Design the body of a one-axis piezo stage, 200 a year: a fixed frame and a platform that moves 0.135 mm along y without friction. Room: 250 x 250 x 60 mm; the moving mass must stay low.

Datum: centre of the mounting face, x across, z up. The drive axis is at x 0, z 28.

- Flat base: M6 screws, x ±92.5, y -50, 10, 70.
- Brackets on the frame: M5 from the front at x ±92.5, y 30, 50, and in both sides at y -28, 2, 32, 62, z 10.
- Flat optic plate on the platform, 100 N: M6 at x ±26, ±54, y 59.5, 1.5, -63; dowels 6 at (38, 59.5), (-42, -56.5), 8 at (-14, 1.5).
- Cradle in the platform: 32 x 18 mm from y -62, bearing at y 65 with M6 screws at x ±24.
- Frame: M12 x 1 adjuster, y 87 to 100; two 22.5 mm springs on y 80, x ±24, 2.1 kN together. The piezo stack's upper cap, 16 mm square, y 73 to 80, must not turn with the adjuster.
- Sensor block 37.4 x 9 mm at x -17, y -81, set from behind. Its target, 21 x 21 x 4 mm, is glued to the platform at x -17, z 28, with its back at y -68.6.
- Flush covers, wiring and an M12 x 1.5 gland.

Clean-room air, isopropanol.

Frame, platform and guide are one piece, so no joint can creep or rub. 7075-T6 is light and takes repeated bending. The body is milled from plate, stress-relieved, finish milled and only then wire-cut, since the freed leaves would not stand milling. Electroless nickel keeps the surface from shedding oxide.

Slits of 0.35 mm leave four leaves, 20 mm long, 0.55 mm thick and 47 mm deep. At 0.135 mm they bear 3 x 71,700 x 0.55 x 0.135 / 20² = 40 MPa. The slit walls stop a knock at 0.35 mm. The leaves are centred on z 28, so the drive does not pitch the platform.

The pad stands 0.5 mm above the frame, and the platform's back lies 0.5 mm above the base, so flat neighbours touch only their own side. Four 40 mm bores lighten the platform. Pocket corners of 5.5 mm suit a 10 mm cutter. The wire enters by four 3 mm holes and the sensor's window.

CAD program (CadQuery, mm):

```python
"""Body."""

import math

import cadquery as cq

LENGTH, WIDTH, THICK = 220, 210, 52
BAND_W, FRAME_Z, FLANGE_Z = 160, 51.5, 35
CORNER, BREAK = 10, 0.5
PAD_L, PAD_BREAK = 149, 0.3
SLIT, LEAF_T, LEAF_L = 0.35, 0.55, 20
SIDE_X, END_Y = 69.5, 76.5  # middles of the side and end slits
INNER_Y = END_Y - SLIT - LEAF_T
START_D, START_X = 3, 35
START_HOLES = [(-START_X, END_Y), (START_X, END_Y), (-SIDE_X, 0), (SIDE_X, 0)]
WINDOW_X, WINDOW_W, WINDOW_R = -17, 38, 2
WINDOW_Y = (-86, -END_Y + SLIT / 2)
PAD_THREAD = (6, 1, 12)
FLANGE_THREAD = (5, 0.8, 10)
TIE_THREAD = (6, 1, 12)
CARRIER_THREAD = (4, 0.7, 11)
SMALL_THREAD = (3, 0.5, 7.5)
GLAND_THREAD = (12, 1.5, 9)
ADJUSTER_D = 12
RUN_OUT = 3  # pitches of core hole under a blind thread
THREAD_BREAK = 0.3
BORE_D, BORE_X, BORE_Y = 40, 40, 30.5
BORES = [(i * BORE_X, j * BORE_Y) for i in (-1, 1) for j in (-1, 1)]
PAD_PAIR, PAD_ROWS = 28, (59.5, 1.5, -63)
PAD_HOLES = [(i * BORE_X + j * PAD_PAIR / 2, y) for y in PAD_ROWS for i in (-1, 1) for j in (-1, 1)]
DOWELS = {6: [(38, PAD_ROWS[0]), (-42, -56.5)], 8: [(-14, PAD_ROWS[1])]}
DOWEL_DEPTH = 10
MOUNT_X, MOUNT_D, MOUNT_BORE, MOUNT_SINK = 92.5, 6.6, 13, 18
MOUNTS = [(i * MOUNT_X, y) for i in (-1, 1) for y in (-50, 10, 70)]
FLANGE_HOLES = [(i * MOUNT_X, y) for i in (-1, 1) for y in (30, 50)]
EDGE_HOLES = [(-28 + 30 * k, 10) for k in range(4)]  # y, z
RECESS_X, RECESS_Y, RECESS_Z, STEM_X = 85, (60, 105), 3.5, 18.5
RELIEF_X, RELIEF_Y, RELIEF = 75, 81, 0.5
COVER_PLAY = 1
COVER_SCREWS = [(x, y) for x in (-79, 79) for y in (-70, 70)] + [(-52, 98), (52, -98)]
POCKET_R = 5.5
AXIS_Z = 28  # drive and sensor act at half the depth of the leaves
CRADLE_W = 32
CRADLE_T = 18
CRADLE_PLAY = 1
FOOT_Y = (-62, -52)
EAR_Y = (65, 75)
TROUGH_W, TROUGH_Y, TROUGH_Z = CRADLE_W + 2 * CRADLE_PLAY, FOOT_Y[0] - CRADLE_PLAY, AXIS_Z + CRADLE_T / 2 + CRADLE_PLAY
EAR_POCKET_X = 34
STACK_W = 16
KEY_W, KEY_Y = STACK_W + 0.2, 87  # this slot in the frame keeps the upper cap from turning with the adjuster
NUT_BORE = 28
NUT_Y = 100
TIES = (-24, 24)
TIE_CLEAR = 12
SPRING_OD = 22.5
SPRING_Y = 80
WELL_D, WELL_SEAT_D, WELL_SEAT_L = 24, SPRING_OD + 0.3, 3  # only the spring's dead end coil touches the narrower seat
TOP_RECESS_L, TOP_RECESS_W, TOP_Y, TOP_SCREWS = 96, 32, LENGTH / 2 - RECESS_Z, (-42, 42)
CARRIER_TOP = -END_Y - SLIT / 2
FOOT_SCREWS = [(-11, -16.5), (11, -16.5)]
CARRIER_SCREWS = [(WINDOW_X + x, CARRIER_TOP + y) for x, y in FOOT_SCREWS]
TARGET_W = 21
SENSOR_T = 4
NEST_DEPTH = 0.5
BOND = 0.05
SENSOR_GAP = 0.5  # the end slit closes 0.15 before the gap does
PROBE_Y = CARRIER_TOP - NEST_DEPTH + BOND
TARGET_Y = PROBE_Y + 2 * SENSOR_T + SENSOR_GAP
NICHE_W, NICHE_Y, NICHE_Z = 35, (-85, TARGET_Y + BOND), AXIS_Z + TARGET_W / 2 + BOND  # its floor and end wall seat the target
BAY_X, BAY_Y, BAY_Z, SHELF_X = (-80, 9), (-102, -81), 22, (-3, 46)
DUCT_W, DUCT_Y, DUCT_X, DUCT_Z = 12, (-90, -50), 11, 12
EARTH_AT = (38, -96)
CLIP_AT = (22, -87.5)
GLAND_X, GLAND_Y, GLAND_Z, GLAND_WELL = -100, -88, 12.5, 21  # the dome nut's flats stand clear of the edge
BOARD_HOLE_X = 14.5
BOARD_AT = (-59, sum(BAY_Y) / 2)
BOARD_SCREWS = [(BOARD_AT[0] + i * BOARD_HOLE_X, BOARD_AT[1]) for i in (-1, 1)]
COVER_POCKETS = {
    "upper cover recess": ((-RECESS_X, RECESS_X), RECESS_Y, RECESS_Z),
    "lower cover recess": ((-RECESS_X, RECESS_X), (-RECESS_Y[1], -RECESS_Y[0]), RECESS_Z),
    "cover stem recess": ((-STEM_X, STEM_X), (-END_Y, END_Y), RECESS_Z + COVER_PLAY),
}
REAR_POCKETS = {
    "platform relief": ((-RELIEF_X, RELIEF_X), (-RELIEF_Y, RELIEF_Y), RELIEF),
    **COVER_POCKETS,
    "upper leaf relief": ((-RELIEF_X, RELIEF_X), (RECESS_Y[0], RELIEF_Y), RECESS_Z + COVER_PLAY),
    "lower leaf relief": ((-RELIEF_X, RELIEF_X), (-RELIEF_Y, -RECESS_Y[0]), RECESS_Z + COVER_PLAY),
    "actuator trough": ((-TROUGH_W / 2, TROUGH_W / 2), (TROUGH_Y, END_Y), TROUGH_Z),
    "ear pocket": ((-EAR_POCKET_X, EAR_POCKET_X), (EAR_Y[0], END_Y + CRADLE_PLAY), TROUGH_Z),
    "key slot": ((-KEY_W / 2, KEY_W / 2), (EAR_Y[0], KEY_Y), TROUGH_Z),
    "wiring bay": (BAY_X, BAY_Y, BAY_Z),
    "sensor niche": ((WINDOW_X - NICHE_W / 2, WINDOW_X + NICHE_W / 2), NICHE_Y, NICHE_Z),
    "lead duct": ((DUCT_X - DUCT_W / 2, DUCT_X + DUCT_W / 2), DUCT_Y, DUCT_Z),
    "shelf for clip and earth": (SHELF_X, BAY_Y, DUCT_Z),
}
SLITS = [((-SIDE_X, j * END_Y), (SIDE_X, j * END_Y)) for j in (-1, 1)]
SLITS += [((i * SIDE_X, -INNER_Y), (i * SIDE_X, INNER_Y)) for i in (-1, 1)]
SLITS += [((i * SIDE_X, j * INNER_Y), (i * (SIDE_X - LEAF_L), j * INNER_Y)) for i in (-1, 1) for j in (-1, 1)]


def tapped_hole(at, size, pitch, depth):
    threaded = at.cskHole(size, size + 2 * THREAD_BREAK, 90, depth)
    return threaded.newObject(at.objects).hole(size - pitch, depth + RUN_OUT * pitch)


def pocket(xs, ys, depth, radius):
    return (
        cq.Workplane("XY", origin=(sum(xs) / 2, sum(ys) / 2, 0))
        .box(xs[1] - xs[0], ys[1] - ys[0], depth, centered=(True, True, False))
        .edges("|Z")
        .fillet(radius)
    )


def on_plane(part, origin, x_dir, normal, places):
    plane = cq.Plane(origin=origin, xDir=x_dir, normal=normal)
    return part.copyWorkplane(cq.Workplane(plane)).pushPoints(places)


def on_back(part, z, places):
    return on_plane(part, (0, 0, z), (1, 0, 0), (0, 0, -1), [(x, -y) for x, y in places])


def on_front(part, z, places):
    return on_plane(part, (0, 0, z), (1, 0, 0), (0, 0, 1), places)


def on_top(part, y, xs):
    return on_plane(part, (0, y, AXIS_Z), (1, 0, 0), (0, 1, 0), [(x, 0) for x in xs])


def on_edge(part, x, places):
    side = 1 if x > 0 else -1
    return on_plane(part, (x, 0, 0), (0, side, 0), (side, 0, 0), [(side * y, z) for y, z in places])


# Flanges, raised band and pad
body = (
    cq.Workplane("XY")
    .box(WIDTH, LENGTH, FLANGE_Z, centered=(True, True, False))
    .edges("|Z")
    .chamfer(CORNER)
    .faces("|Z")
    .edges()
    .chamfer(BREAK)
)
band = cq.Workplane("XY", origin=(0, 0, BREAK)).box(BAND_W, LENGTH, FRAME_Z - BREAK, centered=(True, True, False))
body = body.union(band).faces(">Z").edges().chamfer(BREAK)
pad = cq.Workplane("XY", origin=(0, 0, FRAME_Z)).box(2 * SIDE_X, PAD_L, THICK - FRAME_Z, centered=(True, True, False))
body = body.union(pad).faces(">Z").edges().chamfer(PAD_BREAK)

# Load face
body = on_front(body, THICK, BORES).cskHole(BORE_D, BORE_D + 2 * BREAK, 90)
body = tapped_hole(on_front(body, THICK, PAD_HOLES), *PAD_THREAD)
for d, places in DOWELS.items():
    body = on_front(body, THICK, places).cskHole(d, d + 2 * BREAK, 90, DOWEL_DEPTH)

# Flanges
body = on_front(body, FLANGE_Z, MOUNTS).cskHole(MOUNT_BORE, MOUNT_BORE + 2 * BREAK, 90, MOUNT_SINK)
body = on_front(body, FLANGE_Z, MOUNTS).hole(MOUNT_D)
body = tapped_hole(on_front(body, FLANGE_Z, FLANGE_HOLES), *FLANGE_THREAD)
for side in (-1, 1):
    body = tapped_hole(on_edge(body, side * WIDTH / 2, EDGE_HOLES), *FLANGE_THREAD)

# Back
for xs, ys, floor in REAR_POCKETS.values():
    body = body.cut(pocket(xs, ys, floor, POCKET_R))
body = tapped_hole(on_back(body, RECESS_Z, COVER_SCREWS), *SMALL_THREAD)
for z, small, large in ((BAY_Z, BOARD_SCREWS, CARRIER_SCREWS), (DUCT_Z, [EARTH_AT], [CLIP_AT])):
    body = tapped_hole(on_back(body, z, small), *SMALL_THREAD)
    body = tapped_hole(on_back(body, z, large), *CARRIER_THREAD)
body = on_edge(body, -WIDTH / 2, [(GLAND_Y, GLAND_Z)]).cboreHole(
    GLAND_THREAD[0] - GLAND_THREAD[1], GLAND_WELL, WIDTH / 2 + GLAND_X, WIDTH / 2 + BAY_X[0] + POCKET_R
)
body = tapped_hole(on_edge(body, GLAND_X, [(GLAND_Y, GLAND_Z)]), *GLAND_THREAD)

# Top end: cover recess, adjuster and spring wells
top_recess = (
    cq.Workplane("XZ", origin=(0, TOP_Y, AXIS_Z))
    .rect(TOP_RECESS_L, TOP_RECESS_W)
    .extrude(-RECESS_Z)
    .edges("|Y")
    .fillet(POCKET_R)
)
body = body.cut(top_recess)
body = tapped_hole(on_top(body, TOP_Y, TOP_SCREWS), *SMALL_THREAD)
body = on_top(body, TOP_Y, [0]).cboreHole(ADJUSTER_D, NUT_BORE, TOP_Y - NUT_Y, TOP_Y - END_Y)
body = on_top(body, TOP_Y, TIES).hole(WELL_D, TOP_Y - SPRING_Y - WELL_SEAT_L)
body = on_top(body, TOP_Y, TIES).cboreHole(TIE_CLEAR, WELL_SEAT_D, TOP_Y - SPRING_Y, TOP_Y - EAR_Y[1])
body = tapped_hole(on_top(body, EAR_Y[0], TIES), *TIE_THREAD)

# Start holes, slits and sensor window
body = on_front(body, THICK, START_HOLES).hole(START_D)
slits = cq.Sketch()
for (x0, y0), (x1, y1) in SLITS:
    length = math.dist((x0, y0), (x1, y1))
    slits = slits.push([((x0 + x1) / 2, (y0 + y1) / 2)]).slot(length, SLIT, 0 if y0 == y1 else 90).reset()
slits = slits.clean()
body = body.cut(cq.Workplane("XY").placeSketch(slits).extrude(THICK))
body = body.cut(pocket((WINDOW_X - WINDOW_W / 2, WINDOW_X + WINDOW_W / 2), WINDOW_Y, THICK, WINDOW_R))

result = body
```
